- Lines the inner end of a plastic brush holder, so that a carbon brush slides straight and doesn't wear into hot plastic.
- Datum: the motor's axis, distances outward.
- Brush: 5 × 5 × 14 mm, front on a commutator of 9 mm radius. It wears by 6 mm and must stay guided to the end.
- The holder's channel opens toward the motor at 12.5 mm, where it is 6.04 mm square. Its draft narrows it to 5.8 mm square at 24 mm, where it ends on a step 0.25 mm high.
- Just beyond the step, one wall has a window 1.8 mm long and 3 mm wide, through 1.5 mm of plastic. The guide must not come loose toward the commutator.
- A 4.6 mm spring follows the brush in.
- 100,000 pieces a year.

A thin metal lining is enough, since the only side load is brush friction of a few tenths of a newton. Brass strip, 0.3 mm thick, is blanked and folded round a mandrel into a square tube. That makes 100,000 a year quickly, and brass carries the brush's heat away without rusting.

The bore is 5.2 mm, which gives the brush 0.1 mm on each side. Outside, the tube is 5.8 mm square: it fills the channel at the step, and has 0.12 mm on each side at the mouth. A seam of 0.2 mm stays open, and the channel keeps it from spreading by more than about 0.24 mm at the mouth.

At 13.5 mm long it reaches from the step to 1.5 mm from the commutator. A new brush is guided over 12 mm, and one worn by 6 mm still over 6 mm.

The step stops it outward. Against sliding inward, a tab 2.4 mm wide is folded out into the window once the guide is in place. It is 1 mm long, so it stays within the wall.

The model, in FreeCAD:

```python
"""Brush guide. x runs outward from its inner end, which lies 10.5 mm from the motor's axis."""

import math
import FreeCAD as App
import Part
from FreeCAD import Vector

GUIDE_L = 13.5
GUIDE_T = 0.3
GUIDE_BORE = 5.2
GUIDE_SEAM = 0.2
GUIDE_TAB_W = 2.4
GUIDE_TAB_L = 1
GUIDE_TAB_FLAT = GUIDE_TAB_L + math.pi / 4 * GUIDE_T
GUIDE_W = GUIDE_BORE + 2 * GUIDE_T


def tab(thickness, length, flat, folded):
    """Section of a tab that leaves a strip along y; the inside of its fold is the origin, and it is folded toward x."""
    if folded:
        start = Vector(-thickness, 0, 0)
        middle = Vector(-thickness * math.sqrt(0.5), thickness * math.sqrt(0.5), 0)
        end = Vector(0, thickness, 0)
        bend = Part.Arc(start, middle, end).toShape()
        sides = Part.makePolygon([end, Vector(length, thickness, 0), Vector(length, 0, 0), start])
        outline = Part.Wire([bend] + sides.Edges)
    else:
        outline = Part.makePolygon([
            Vector(-thickness, 0, 0),
            Vector(0, 0, 0),
            Vector(0, flat, 0),
            Vector(-thickness, flat, 0),
            Vector(-thickness, 0, 0),
        ])
    return Part.Face(outline)


def rounded_bar(width, radius):
    """Square bar along x, as long as the guide, with rounded long edges."""
    bar = Part.makeBox(GUIDE_L, width, width, Vector(0, -width / 2, -width / 2))
    return bar.makeFillet(radius, [e for e in bar.Edges if e.BoundBox.XLength > GUIDE_L / 2])


folded = True

guide = rounded_bar(GUIDE_W, 2 * GUIDE_T).cut(rounded_bar(GUIDE_BORE, GUIDE_T))
guide = guide.cut(Part.makeBox(GUIDE_L, GUIDE_SEAM, GUIDE_W, Vector(0, -GUIDE_SEAM / 2, 0)))

section = tab(GUIDE_T, GUIDE_TAB_L, GUIDE_TAB_FLAT, folded)
section.Placement = App.Placement(
    Vector(GUIDE_L, GUIDE_TAB_W / 2, -GUIDE_W / 2),
    App.Rotation(Vector(0, 0, -1), Vector(1, 0, 0), Vector(0, -1, 0)),
)
guide = guide.fuse(section.extrude(Vector(0, -GUIDE_TAB_W, 0))).removeSplitter()

result = guide
Part.show(result)
```
